Barrel for an underwater moving-coil projector, six a year. z runs forward from its rear face.

- Rear: a bulkhead spigot of 219.9 mm enters 14 mm, with a 4 mm O-ring at z = 7. Twelve M8 screws on radius 131; six 11 mm water ducts on radius 130 between them, which must open outside.
- Inside: a magnet pot of radius 109.7, z = 14 to 154.
- Front: a clamp ring seats at z = 187, with a pilot of radius 139.45 and twelve M8 screws on radius 131. Its 3 mm lip, radius 116.5, shuts in a rubber bead 5 wide and 8.5 high.
- Outside: frame bars leave radius 147. Ballast arcs of inner radius 121 lie at z = 116 to 140.
- Three M12 x 1.5 fittings reach the air ahead of the pot; two anodes on M8 screws.

The air inside follows the sea's pressure; sound adds up to 255 kPa. Seawater outside.

Pressure hardly loads the barrel: 255 kPa on a 9 mm wall give 3 MPa. Seals, threads and corrosion decide. I turn it from hollow phosphor bronze bar, which resists seawater and wastes little metal in the bore.

The bore is 220 mm with a lead-in for the O-ring. Both ends keep the full radius of 142.5 for their screws. Between z = 36 and 142 a waist of radius 119 makes room for the ballast, saves about 18 kg, and lets the six ducts break out into the water.

At the front, a gland 8 wide and 7 deep squeezes the bead by 18% and leaves it room to spread. A 1.5 mm rim centres the clamp ring.

Two fittings sit on top and one below, at z = 168, so their holes pass ahead of the pot. They and the anodes get spot-faced seats.

The part in build123d (millimetres):

```python
"""Projector housing."""

from build123d import *

PROJECTOR_R = 142.5
BOLT_R = 131
SEAL_PILOT = 1.5
SEAL_PILOT_R = 139.5
HOUSING_L, HOUSING_BORE, WAIST_R, WAIST = 187, 110, 119, (36, 142)
ROLL_GLAND = 7
BEAD_GROOVE = 8
OUTER_LIP_R = 116.5
PORT_Z, PORT_Y, PORT_SPOT, PORT_SEAT, RELIEF_SEAT = 168, 17, 24, 138, 141
ANODE_Z = 160
ANODE_SEAT = 141
DUCT_R, DUCT_D = 130, 11  # six water ducts, from the rear face into the waist
THREADS = {3: (0.5, 3.4), 4: (0.7, 4.5), 5: (0.8, 5.5), 6: (1, 6.6), 8: (1.25, 9), 10: (1.5, 11), 12: (1.75, 13.5), 16: (2, 17.5)}
BOLT_TAP = 22
KEEL_TAP = 14
UP = (Align.CENTER, Align.CENTER, Align.MIN)
DOWN = (Align.CENTER, Align.CENTER, Align.MAX)


def circle_of(count, r, z, start=0, under=False):
    return [Rot(0, 0, start + 360 * k / count) * Pos(r, 0, z) * Rot(180 * under, 0, 0) for k in range(count)]


def around(count, r, z, start=0):
    return [Rot(0, 0, start + 360 * k / count) * Pos(r, 0, z) * Rot(0, 90, 0) for k in range(count)]


HOUSING_FRONT, HOUSING_REAR = circle_of(12, BOLT_R, HOUSING_L, 15), circle_of(12, BOLT_R, 0, 15, True)
HOUSING_PORTS = [Pos(side * PORT_Y, 0, 0) * around(1, PORT_SEAT, PORT_Z, 90)[0] for side in (-1, 1)]  # coil connector, air valve
RELIEF_PORT, DUCTS = around(1, RELIEF_SEAT, PORT_Z, 270), circle_of(6, DUCT_R, 0, 30, True)
ANODE_SCREWS = around(2, ANODE_SEAT, ANODE_Z)


def turned(*corners, mode=Mode.ADD):
    """Revolves a half section about Z. A corner is (r, z), or (r, z, chamfer)."""
    points = []
    for k, (r, z, *edge) in enumerate(corners):
        here = Vector(r, z)
        ways = [(Vector(*corners[(k + step) % len(corners)][:2]) - here).normalized() for step in (-1, 1)]
        points += [here + way * edge[0] for way in ways] if edge else [here]
    with BuildSketch(Plane.XZ) as half:
        Polygon(*points, align=None)
    revolve(half.sketch, Axis.Z, mode=mode)


def drilled(places, d, depth):
    with Locations(*places):
        Hole(d / 2, depth)


def tap_drill(size, pitch=None):
    return round(size - (pitch or THREADS[size][0]) + 0.01, 1)


def tapped(places, size, depth):
    """A blind thread, with its tap drill two pitches deeper."""
    core, floor = tap_drill(size) / 2, depth + 2 * THREADS[size][0]
    drilled(places, size, depth)
    drilled(places, 2 * core, floor)
    with Locations(*[p * Pos(0, 0, -floor) for p in places]):
        Cone(0, core, 0.6 * core, align=DOWN, mode=Mode.SUBTRACT)


(w0, w1), top, gland = WAIST, HOUSING_L, OUTER_LIP_R + BEAD_GROOVE
with BuildPart() as housing:
    turned((HOUSING_BORE + 1, 0), (PROJECTOR_R, 0, 1), (PROJECTOR_R, w0), (WAIST_R, w0), (WAIST_R, w1), (PROJECTOR_R, w1),
           (PROJECTOR_R, top + SEAL_PILOT, 0.5), (SEAL_PILOT_R, top + SEAL_PILOT, 0.3), (SEAL_PILOT_R, top),
           (gland, top), (gland, top - ROLL_GLAND), (HOUSING_BORE, top - ROLL_GLAND, 1), (HOUSING_BORE, 2.5))
    tapped(HOUSING_FRONT + HOUSING_REAR, 8, BOLT_TAP)
    drilled(DUCTS, DUCT_D, w0)
    with Locations(*HOUSING_PORTS, *RELIEF_PORT, *ANODE_SCREWS):
        Cylinder(PORT_SPOT / 2, 6, align=UP, mode=Mode.SUBTRACT)
    drilled(HOUSING_PORTS + RELIEF_PORT, 12, 35)
    tapped(ANODE_SCREWS, 8, KEEL_TAP)

result = housing.part
```
